- The idle end of a gearbox's output shaft. It supports the shaft opposite the wheel and offers a standard end for an encoder disc.
- It sits on a plain 2 mm steel pin that reaches 15 mm from the gearbox's middle plane. All distances are from that plane, outward along the shaft.
- A loose gear on the pin ends at 6.7 mm and needs 0.2 mm.
- The case wall lies between 8.0 and 9.4 mm, with a 7.0 mm hole; 0.2 mm of play is wanted inside it.
- The standard end is 5.4 mm across, 3.7 mm over two flats, and finishes at 18.5 mm.
- Load: about 5 N radial at 200 rpm; no drive torque.
- Greased; 10,000 a year.

No drive torque passes here, so a plain press fit on the pin is enough: no key, knurl or glue. The part is moulded in acetal, which can run directly in the case wall. The 5 N on 6.8 x 1.1 mm, behind the hole's lead-in, is 0.7 MPa.

The inner face stands at 6.9 mm, which leaves the loose gear its 0.2 mm. A 9 mm collar runs from there to 7.8 mm and stops the shaft from sliding out through the 7.0 mm hole. The 6.8 mm journal continues to 9.9 mm, half a millimetre past the case, so a disc pushed against it can't rub.

The bore is 1.94 mm and blind at 15 mm. The pin is pressed to its floor, so the pin's length sets the play and nobody has to gauge it. That leaves 7.8 mm of bore behind the lead-in. The mouth of the bore and both steps outside have lead-ins.

CAD program (CadQuery, mm):

```python
"""Shaft end. The idle end of the output shaft; no torque passes through the pin."""

import math
import cadquery as cq

LEAD_IN = 0.3
CASE_HALF = 9.4
CASE_FLOOR = 1.4
CASE_ROOM = CASE_HALF - CASE_FLOOR
SHAFT_D, SHAFT_FLATS, SHAFT_END = 5.4, 3.7, 18.5  # TT wheel shaft
JOURNAL_D, JOURNAL_END, COLLAR_D = 6.8, 9.9, 9
OUTPUT_PIN = 30
PRESS_BORE = 1.94
END_PLAY = 0.4  # of the output shaft in the case, and of the second gear on that shaft
COLLAR_END = CASE_ROOM - END_PLAY / 2
SECOND_WHEEL = (-6.7, -4.9)


def shaft_section(z):
    """The TT wheel shaft: round with two flats."""
    r, y = SHAFT_D / 2, SHAFT_FLATS / 2
    x = math.sqrt(r**2 - y**2)
    return (
        cq.Workplane("XY", origin=(0, 0, z))
        .moveTo(-x, -y)
        .lineTo(x, -y)
        .threePointArc((r, 0), (x, y))
        .lineTo(-x, y)
        .threePointArc((-r, 0), (-x, -y))
        .close()
    )


def wheel_shaft(face, collar_from):
    """Collar, journal and flatted end. The pin bottoms in the bore: that sets the end play, and takes the push of fitting the wheel."""
    return (
        cq.Workplane("XY", origin=(0, 0, collar_from))
        .circle(COLLAR_D / 2)
        .extrude(COLLAR_END - collar_from)
        .faces(">Z")
        .workplane()
        .circle(JOURNAL_D / 2)
        .extrude(JOURNAL_END - COLLAR_END)
        .faces(">Z")
        .chamfer(LEAD_IN)
        .union(shaft_section(JOURNAL_END).extrude(SHAFT_END - JOURNAL_END - 0.5))
        .union(shaft_section(SHAFT_END - 0.5).extrude(0.5, taper=30))
        .faces("<Z")
        .workplane(origin=(0, 0, face))
        .hole(PRESS_BORE, OUTPUT_PIN / 2 - face)
        .faces("<Z")
        .edges(cq.selectors.RadiusNthSelector(0))
        .chamfer(LEAD_IN)
    )


face = END_PLAY / 2 - SECOND_WHEEL[0]
result = wheel_shaft(face, face)
```
